Four cross rods tie the left and right sides of an electric scissor lift together. One design must serve all four places. Distances are from the rod's middle, the same to both sides.

- Each rod joins one left and one right steel arm, 7 mm thick with reamed 8 mm holes. In two places the arms lie at 80.5 to 87.5 mm, in the other two at 88 to 95 mm.
- The two arms must not turn on the rod, or the platform leans. They go on over the ends.
- Aluminium rails stand at 98 to 101 mm. The rod turns in 8.1 mm holes or runs along 8.8 mm slots, and must not slip out endways.
- In two places a ball bearing, 8 mm bore and 7 mm wide, sits at 102.35 to 109.35 mm and must be held on both sides.
- Load: up to 230 N at a bearing, square to the rod.
- Dry room, damp wiping.
- Yearly need: 4,000.

Fixing the arms against turning is the main job. A straight knurl does it without keys or welding: its teeth stand to 8.25 mm and press into the 8 mm holes. Each knurl runs from 80.5 to 95 mm, so the same rod fits both arm places.

The ends beyond are turned to 7.98 mm. They pass through the arms, run in the rails and slip into the bearings. Two grooves at each end, 6 mm across and 0.75 mm wide, take standard clips: one just outside the rail, and one outside the bearing. The rod is 226 mm long, with 0.5 mm chamfers to lead it in.

Bending is worst where the rod leaves an inner arm: 230 N x 18.4 mm = 4.2 N m, or about 84 MPa on 8 mm. C45 bright bar has ample reserve, and is hard enough for its teeth to bite into mild steel arms. Zinc plating guards against damp.

The model, in OpenSCAD:

```openscad
/* Rod. Its knurls fix a left and a right arm square and in step, which keeps the platform level.
Its ends are turned to pass the arms, run in the rails and slip into the rollers. */

$fn = 96;

RAIL_T = 3;
RAIL_X = 98;  // inner face of the upright leg
ROD_D = 8;
ROD_SEAT_D = 7.98;
ROD_L = 226;
ROD_CHAMFER = 0.5;
CLIP_GROOVE = 6;
GROOVE_W = 0.75;
ROLLER_W = 7;
ROLLER_PLAY = 0.2;
RAIL_PLAY = 0.4;
CLIP_X = [for (x = [0, GROOVE_W + ROLLER_W + ROLLER_PLAY]) RAIL_X + RAIL_T + RAIL_PLAY + x];  // where the grooves begin
ARM_T = 7;
SHIM_T = 0.5;
BAR_L = 158;
COLLAR_T = 1.5;
INNER_X = BAR_L / 2 + COLLAR_T;  // inner faces of the arms
OUTER_X = INNER_X + ARM_T + SHIM_T;
KNURL_X = [INNER_X, OUTER_X + ARM_T];  // straight knurls on the rods, DIN 82 RAA 0.5, pressed into the arms' reamed holes
KNURL_D = 8.06;  // their teeth stand to 8.25, and are drawn as a plain band
eps = 0.01;

module make_ring(bore, outside, thickness) {
    difference() {
        cylinder(h = thickness, d = outside);
        translate([0, 0, -eps])
            cylinder(h = thickness + 2 * eps, d = bore);
    }
}

module rod() {
    difference() {
        union() {
            hull() {
                cylinder(h = ROD_L - 2 * ROD_CHAMFER, d = ROD_SEAT_D, center = true);
                cylinder(h = ROD_L, d = ROD_SEAT_D - 2 * ROD_CHAMFER, center = true);
            }
            cylinder(h = 2 * KNURL_X[0], d = ROD_D, center = true);

            for (s = [-1, 1])
                translate([0, 0, s * (KNURL_X[0] + KNURL_X[1]) / 2])
                    cylinder(h = KNURL_X[1] - KNURL_X[0], d = KNURL_D, center = true);
        }

        for (x = CLIP_X, s = [-1, 1])
            translate([0, 0, s * (x + GROOVE_W / 2) - GROOVE_W / 2])
                make_ring(CLIP_GROOVE, ROD_D + 1, GROOVE_W);
    }
}

rod();
```
